One of these housings closes each end of a pump motor and carries a shaft bearing, a crank and an upright cylinder; 40,000 are needed a year. With x along the shaft from the motor's middle and z up from its axis, it takes a stator register of 85.97 mm (x 11 to 15), a 28 × 8 mm bearing from x 36 with a 1 mm washer behind, M4 tie bolts at y ±37, z ±32, a 47 mm cylinder spigot reaching 5.4 mm below z 54 at x 54, with M4 screws on a 45 mm square, and M6 mounts at x 56, y ±30 on the floor at z −51. The rotor's air gap is 0.3 mm, the piston pushes with 250 N, fan air and the rod's 13 mm shank enter at x 81, and a key tightens the crank at x 63. A fan guard hooks into a groove 8 mm inside that end. On one of the two housings the motor's leads leave through a 13.5 mm grommet in the side at x 36, and an M4 screw in the end face, at y 13.5, z 46.5, holds the earth terminal. The pump runs in a cabinet, which guards the openings in the housings' sides.

At 40,000 a year this is a die casting in A380, parted on the plane y = 0, with slides for its rooms. One casting serves both ends: the lugs at +y have clearance holes and those at −y are tapped, so each tie bolt finds a thread in the opposite housing.

The 0.3 mm air gap decides the machining. The 86 mm register and the 28 mm bearing seat both open toward the motor and are bored in one set-up.

The bearing hub hangs on four spokes, 9 mm wide. The fan's air passes between them and leaves through eight slots beside the windings. The deck is 6.5 mm thick, for the M4 threads. A gate, 19 mm wide at the deck and slightly narrower below, runs from the end face into the neck, so that the rod slides in sideways, already on its crank. A 14 mm hole in each side lets a key reach the crank's set screw. A finger can reach the turning crank through it, and the mains windings through a keyhole that has no grommet, so the pump must not run outside its cabinet.

The model, in CadQuery:

```python
"""Crankcase. One casting serves both ends: the lugs on -y are tapped, those on +y take the bolts' heads."""

import math

import cadquery as cq

AXIS_Z = 51
CYL_X = 54
STOCK = 0.4  # on cast faces that are machined
M4 = 4
M6 = 6
M4_CLEAR = 4.5
STATOR_X = 11
REGISTER_D, REGISTER_L = 86, 4
MAIN_BEARING, MAIN_X = (12, 28, 8), 36  # 6001: bore, outside, width; its inner face
SHIM_T = 1  # also the wave washer's fitted height
SIDE_DRAFT = 1
MOTOR_DRUM_D, CRANK_DRUM_D, STEP_X = 91.5, 84, (44.5, 48)
RIM_D, RIM_X, END_X = 86.5, 78, 81
MOTOR_ROOM_D, CRANK_ROOM_D = 85.2, 79  # at their mouths
WEB_X, SPOKE_W, WINDOW_R = (43.5, 47), 9, 37.5
HUB_D, HUB_X, HUB_HOLE, SEAT_LEAD = 35, (35.5, 47.5), 22, 0.5
SEAT_X = MAIN_X + MAIN_BEARING[2] + SHIM_T
NECK_D, NECK_BORE, NECK_FOOT = 53, 46.3, 30
DECK_Z, DECK_T = 54, 6.5
ROD_GATE_W, CHEEK_W = 19, 36  # the rod slides in between two cheeks
LUG_X, LUG_Z, LUG_HALF, LUG_R = (40.5, 49), (23, 37.2), 41.5, 4.5
TIE_Y, TIE_Z, TIE_SEAT_X, TIE_SEAT_D = 37, 32, 48, 9.525
VENT_XS, VENT_W, VENT_Z = (22, 32), 6, (14, 39.5)
KEYHOLE_X, KEYHOLE_D, KEYHOLE_W = (21, 36), 13.5, 8
ACCESS_X, ACCESS_D = 63, 14
NECK_VENT, NECK_VENT_PITCH, NECK_VENT_Z = (12, 5.5), 19, 43.5
FOOT_X, FOOT_HALF, FOOT_T = (43.5, 67.5), 40, 6.5
FOOT_RIB_T, FOOT_RIB_HALF, FOOT_WEB_HALF = 3, 22, 10
FOOT_HOLE = (56, 30)  # M6 on 112 x 60
EARTH, EARTH_X, EARTH_THREAD_L = (13.5, 46.5), 80.3, 10  # outside, on the end of a cheek
SEAT_RUN_OUT = 4.5  # of the milled seats for tie bolts and earth terminal
CATCH_D, CATCH_AT, CATCH_W = 80.8, 8, 2.5  # the groove in the drum's mouth
SQUARE, CORNER_R, SCREW_PITCH = 54, 4.5, 45
SPIGOT_D = 47
CAP_T = 5.5
SPIGOT_L, SPIGOT_SEAT_D = CAP_T - 0.1, SPIGOT_D + 0.1
SCREWS = [(i * SCREW_PITCH / 2, j * SCREW_PITCH / 2) for i, j in ((1, 1), (-1, 1), (-1, -1), (1, -1))]


def spun(*outline):
    """A round body from (radius, x) corners, about the x axis; a third number rounds that corner."""
    points = [(corner[1], corner[0]) for corner in outline]
    section = cq.Sketch().polygon([*points, points[0]])
    for r, x, radius in (corner for corner in outline if len(corner) == 3):
        section = section.reset().vertices(cq.selectors.NearestToPointSelector((x, r, 0))).fillet(radius)
    return cq.Workplane("XY").placeSketch(section).revolve(360, (0, 0, 0), (1, 0, 0))


def drafted_block(xs, zs, half):
    """A block of the crankcase: full size on the parting plane y = 0, drafted to both sides."""
    w, h = xs[1] - xs[0], zs[1] - zs[0]
    inset = half * math.tan(math.radians(SIDE_DRAFT))
    return (
        cq.Workplane("XZ", origin=(sum(xs) / 2, half, sum(zs) / 2))
        .rect(w - 2 * inset, h - 2 * inset)
        .workplane(offset=half)
        .rect(w, h)
        .workplane(offset=half)
        .rect(w - 2 * inset, h - 2 * inset)
        .loft(ruled=True)
    )


def drafted_core(workplane, outline, depth, draft):
    """A core that narrows with its depth (widens, if the draft is negative); outline(inset) is its sketch."""
    inset = abs(depth) * math.tan(math.radians(draft))
    far_end = outline(inset).moved(cq.Location((0, 0, depth)))
    return workplane.placeSketch(outline(0), far_end).loft(ruled=True)


def lugs():
    """The upper two lugs for the tie bolts, as one bar across the drum."""
    return (
        drafted_block(LUG_X, LUG_Z, LUG_HALF)
        .faces("<Y or >Y").edges(">Z").fillet(LUG_R)
        .faces("<Y or >Y").edges("<Z").fillet(1.5)
        .edges().filter(lambda e: e.BoundingBox().xlen < 1 and abs(e.Center().y) > 1).fillet(0.9)
    )


def deck():
    return (
        drafted_block((CYL_X - SQUARE / 2 - 0.4, CYL_X + SQUARE / 2 + 0.4), (DECK_Z - DECK_T, DECK_Z + 2), SQUARE / 2)
        .faces("<Y or >Y").edges("|Z").fillet(CORNER_R)
        .edges().filter(lambda e: e.BoundingBox().zmax < DECK_Z and abs(e.Center().y) > 1).fillet(1.5)
    )


def foot():
    """A sole across the pump, under a hollow pedestal with a rib at each side."""
    floor = -AXIS_Z
    part = (
        drafted_block(FOOT_X, (floor - 2, floor + FOOT_T), FOOT_HALF)
        .faces("<Y or >Y").edges("|Z").fillet(4)
        .edges().filter(lambda e: e.BoundingBox().zmin > floor + 4 and abs(e.Center().y) > 1).fillet(0.8)
        .union(drafted_block((FOOT_X[0] + 2, FOOT_X[1] - 2), (floor + 1, -NECK_FOOT), FOOT_WEB_HALF))
    )
    for x in (FOOT_X[0] + 1, FOOT_X[1] - 1 - FOOT_RIB_T):
        part = part.union(drafted_block((x, x + FOOT_RIB_T), (floor + 1, -NECK_FOOT), FOOT_RIB_HALF))
    return part


def window(inset):
    """The opening between two spokes of the web."""
    outer, inner, half_spoke = WINDOW_R - inset, HUB_D / 2 + 2 + inset, SPOKE_W / 2 + inset
    outer_angle = math.pi / 4 - math.asin(half_spoke / outer)
    inner_angle = math.pi / 4 - math.asin(half_spoke / inner)
    ox, oy = outer * math.cos(outer_angle), outer * math.sin(outer_angle)
    ix, iy = inner * math.cos(inner_angle), inner * math.sin(inner_angle)
    outline = (
        cq.Workplane("XY")
        .moveTo(ix, -iy)
        .lineTo(ox, -oy)
        .threePointArc((outer, 0), (ox, oy))
        .lineTo(ix, iy)
        .threePointArc((inner, 0), (ix, -iy))
        .close()
    )
    return cq.Sketch().face(outline.val()).vertices().fillet(3 - inset)


def case_cores():
    """The four rooms of the crankcase: motor, crank, neck and the pocket in the foot."""
    mouth, top, seat = STATOR_X - STOCK, DECK_Z + STOCK, MAIN_BEARING[1] / 2 - STOCK
    motor = spun((0, mouth), (MOTOR_ROOM_D / 2, mouth), (MOTOR_ROOM_D / 2 - 0.7, WEB_X[0], 1), (HUB_D / 2 + 0.3, WEB_X[0], 1), (HUB_D / 2, HUB_X[0], 1),
                 (seat + 0.2, HUB_X[0]), (seat - 0.2, SEAT_X - STOCK), (0, SEAT_X - STOCK))

    crank = spun((0, END_X), (CRANK_ROOM_D / 2, END_X), (CRANK_ROOM_D / 2 - 0.8, WEB_X[1], 1), (HUB_D / 2, WEB_X[1]), (HUB_D / 2 - 1, HUB_X[1]),
                 (HUB_HOLE / 2 + 0.2, HUB_X[1]), (HUB_HOLE / 2, SEAT_X - STOCK), (0, SEAT_X - STOCK))
    opening = drafted_core(cq.Workplane("YZ", origin=(WEB_X[1], 0, 0)), window, WEB_X[0] - WEB_X[1], 5)
    for angle in (0, 90, 180, 270):
        crank = crank.union(opening.rotate((0, 0, 0), (1, 0, 0), angle))

    gate_l = END_X - CYL_X + 2
    neck = drafted_core(
        cq.Workplane("XY", origin=(CYL_X, 0, top)),
        lambda inset: cq.Sketch().circle(NECK_BORE / 2 - inset),
        NECK_FOOT - top, 2,
    ).union(drafted_core(
        cq.Workplane("XY", origin=(CYL_X + gate_l / 2, 0, top)),
        lambda inset: cq.Sketch().rect(gate_l - 2 * inset, ROD_GATE_W - 2 * inset),
        NECK_FOOT - top, 2,
    ))

    pocket = drafted_core(
        cq.Workplane("XY", origin=(FOOT_HOLE[0], 0, -AXIS_Z)),
        lambda inset: cq.Sketch().rect(15 - 2 * inset, 14 - 2 * inset).vertices().fillet(2 - inset),
        8.5, 4,
    ).faces(">Z").edges().fillet(1)
    return motor, crank, neck, pocket


def side_openings():
    """Vents, keyhole and access hole of one side, drafted outward."""

    def opening(x, y, z, outline, reach):
        return drafted_core(cq.Workplane("XZ", origin=(x, -y, z)), outline, reach, -SIDE_DRAFT)

    def vent(inset):
        width = VENT_W - 0.8
        return cq.Sketch().slot(VENT_Z[1] - VENT_Z[0] - width, width - 2 * inset, 90)

    def neck_vent(inset):
        return cq.Sketch().slot(NECK_VENT[0] - NECK_VENT[1], NECK_VENT[1] - 2 * inset)

    def keyhole_slot(inset):
        length = KEYHOLE_X[1] - KEYHOLE_X[0]
        return cq.Sketch().rect(length - 2 * inset, KEYHOLE_W - 2 * inset).vertices().fillet(1 - inset)

    openings = [opening(x, 10, side * sum(VENT_Z) / 2, vent, 37) for x in VENT_XS for side in (1, -1)]
    openings += [opening(CYL_X + side * NECK_VENT_PITCH / 2, 10, NECK_VENT_Z, neck_vent, 18) for side in (1, -1)]
    openings += [
        opening(KEYHOLE_X[1], 36, 0, lambda inset: cq.Sketch().circle(KEYHOLE_D / 2 - inset), 11),
        opening(sum(KEYHOLE_X) / 2, 36, 0, keyhole_slot, 11),
        opening(ACCESS_X, 36, 0, lambda inset: cq.Sketch().circle(ACCESS_D / 2 - inset), 11),
    ]
    return openings


def case_casting():
    mouth, lug_bar = STATOR_X - STOCK, lugs()
    case = (
        spun((0, mouth), (MOTOR_DRUM_D / 2, mouth), (MOTOR_DRUM_D / 2, STEP_X[0], 3), (CRANK_DRUM_D / 2, STEP_X[1], 3), (CRANK_DRUM_D / 2, END_X + 3), (0, END_X + 3))
        .union(cq.Workplane("XY", origin=(CYL_X, 0, 0)).circle(NECK_D / 2).extrude(DECK_Z - 1))
        .edges("%BSPLINE").fillet(1.2)
        .cut(cq.Workplane("YZ", origin=(END_X - 0.3, 0, 0)).rect(200, 200).extrude(10))
        .union(spun((0, RIM_X - 0.5), (CRANK_DRUM_D / 2 - 1, RIM_X - 0.5), (RIM_D / 2, RIM_X, 0.6), (RIM_D / 2, END_X), (0, END_X)))
        .union(lug_bar)
        .union(lug_bar.mirror("XY"))
        .union(deck())
        .union(drafted_block((CYL_X, END_X - 0.2), (NECK_FOOT, DECK_Z), CHEEK_W / 2))
        .union(foot())
    )
    for core in case_cores():
        case = case.cut(core)
    for opening in side_openings():
        case = case.cut(opening).cut(opening.mirror("XZ"))
    return case


seat = MAIN_BEARING[1] / 2
case = (
    case_casting()
    # the faces to the stator, the cylinder and the floor
    .intersect(cq.Workplane("XY", origin=(STATOR_X, 0, -AXIS_Z)).box(100, 120, AXIS_Z + DECK_Z, centered=(False, True, False)))
    .cut(cq.Workplane("YZ", origin=(STATOR_X, 0, 0)).circle(REGISTER_D / 2).extrude(REGISTER_L + 0.5))
    .cut(spun((0, HUB_X[0]), (seat + SEAT_LEAD, HUB_X[0]), (seat, HUB_X[0] + SEAT_LEAD), (seat, SEAT_X), (0, SEAT_X)))
    .cut(cq.Workplane("YZ", origin=(END_X - CATCH_AT - CATCH_W, 0, 0)).circle(CATCH_D / 2).extrude(CATCH_W))
)
for x, y, z in ((TIE_SEAT_X, TIE_Y, TIE_Z), (TIE_SEAT_X, TIE_Y, -TIE_Z), (EARTH_X, *EARTH)):
    case = case.cut(
        cq.Workplane("YZ", origin=(x, y + SEAT_RUN_OUT / 2, z)).slot2D(SEAT_RUN_OUT + TIE_SEAT_D, TIE_SEAT_D).extrude(2)
    )
case = case.cut(cq.Workplane("YZ", origin=(EARTH_X, *EARTH)).circle(M4 / 2).extrude(-EARTH_THREAD_L))
for y, d in ((TIE_Y, M4_CLEAR), (-TIE_Y, M4)):
    case = case.cut(
        cq.Workplane("YZ", origin=(LUG_X[0] - 1, 0, 0)).pushPoints([(y, TIE_Z), (y, -TIE_Z)]).circle(d / 2).extrude(10)
    )
case = (
    case
    .cut(cq.Workplane("XY", origin=(CYL_X, 0, DECK_Z)).circle(SPIGOT_SEAT_D / 2).extrude(-(SPIGOT_L + 0.4)))
    .cut(cq.Workplane("XY", origin=(CYL_X, 0, DECK_Z)).pushPoints(SCREWS).circle(M4 / 2).extrude(-(DECK_T + 0.5)))
    .cut(
        cq.Workplane("XY", origin=(FOOT_HOLE[0], 0, FOOT_T - AXIS_Z))
        .pushPoints([(0, FOOT_HOLE[1]), (0, -FOOT_HOLE[1])])
        .circle(M6 / 2)
        .extrude(-FOOT_T)
    )
)

result = case
```
